A pool-cleaning robot sucks water through a 160 × 32 mm slot in its flat floor, 14 mm above the pool's floor, and the water should come from the brushes in front instead of from behind. Design the part that blocks the rear side while passing over grit and tile joints. Measured from the slot's centre on the underside, the 3 mm floor has eight 4 mm holes at x ±25 and ±75, y ±30 (y points rearward), and neighbouring flaps begin at x ±100. It lives in chlorinated or salt water; 20,000 are needed a year.

The barrier must almost touch the floor yet give way, so I make it in EPDM, which stands pool water. It is pressed in one piece. A flat ring, 194 × 74 mm outside and 168 × 48 inside, surrounds the slot without narrowing it and stays 3 mm clear of the flaps.

Eight fingers hang from the rear edge and end 1 mm above the pool's floor. Each is 22 mm wide with 1.5 mm to the next, so a pebble bends one finger and the others stay down. They taper from 2 mm to about 1.2 mm, which helps them bend at the tip and leave the mould.

Eight plugs, moulded on, pull through the floor's holes. Their 5.2 mm barbs hold behind the 4 mm holes, so no screws are needed. A barb alone leaves nothing to pull: its tip sticks in the hole about 1.6 mm short of the floor's inner face. So each tip has a tail, 2.4 mm thick and 10 mm long, of which about 8.4 mm then stands out inside. The plug is wetted with soapy water and pulled by this tail until the barb is through. The tail is then cut off at the tip, because the filter basket sits only 2 mm above it.

CAD program (build123d, mm):

```python
"""Inlet skirt."""

import math
from build123d import *

DRAFT = 0.6
FLOOR_Z = 14
TUB_WALL = 3
PLUG_D, PLUG_TAIL = 4, 10
SKIRT_RING, SKIRT_Z = (194, 74), 1
SKIRT_PLUGS = [(x, y) for x in (-75, -25, 25, 75) for y in (-30, 30)]
ADD = Mode.ADD
CUT = Mode.SUBTRACT


def tan(degrees):
    return math.tan(math.radians(degrees))


def outline(w, h, r, z=0):
    wire = Wire.make_rect(w, h, Plane.XY.offset(z))
    return wire.fillet_2d(r, wire.vertices()) if r else wire


def grown(size, by):
    w, h, r = size
    return w + 2 * by, h + 2 * by, r + by if r else 0


def block(size, z0, z1, draft=DRAFT):
    """A body of (width, length, corner radius) at z0 that narrows toward z1."""
    return Solid.make_loft([outline(*size, z0), outline(*grown(size, -abs(z1 - z0) * tan(draft)), z1)], ruled=True)


def rounded(points, rounds):
    """A polygon. rounds gives a radius to some of its corners, by their numbers."""
    face = Face(Wire.make_polygon(points))
    for k, radius in (rounds or {}).items():
        face = face.fillet_2d(radius, [face.vertices().sort_by_distance(Vector(points[k]))[0]])
    return face


def pad(size, z0, z1, mode=ADD, draft=DRAFT):
    add(block(size, z0, z1, draft), mode=mode)


def turned(points, mode=ADD, rounds=None):
    """Revolves a section of (radius, z) about Z."""
    add(Solid.revolve(rounded([(r, 0, z) for r, z in points], rounds), 360, Axis.Z), mode=mode)


def plug(wall=TUB_WALL, up=1):
    """Adds a rubber plug that is pulled through a wall by its tail, which is then cut off at the tip."""
    r = PLUG_D / 2
    turned([(x, up * z) for x, z in [(0, 0), (r, 0), (r, wall), (r + 0.6, wall), (r + 0.6, wall + 0.5), (r - 0.8, wall + 3), (r - 0.8, wall + 3 + PLUG_TAIL), (0, wall + 3 + PLUG_TAIL)]])


w, h = SKIRT_RING
with BuildPart() as strip:
    pad((w, h, 3), 0, -2, draft=0)
    pad((w - 26, h - 26, 3), 0, -2, CUT, 0)
    with Locations((0, h / 2 - 2)), GridLocations(w / 8 - 0.5, 0, 8, 1):  # fingers behind the inlet: they skim the floor, so that the water is drawn in past the brushes
        pad((w / 8 - 2, 2, 0), -2, SKIRT_Z - FLOOR_Z, draft=2)
    with Locations(*SKIRT_PLUGS):
        plug()

result = strip.part
```
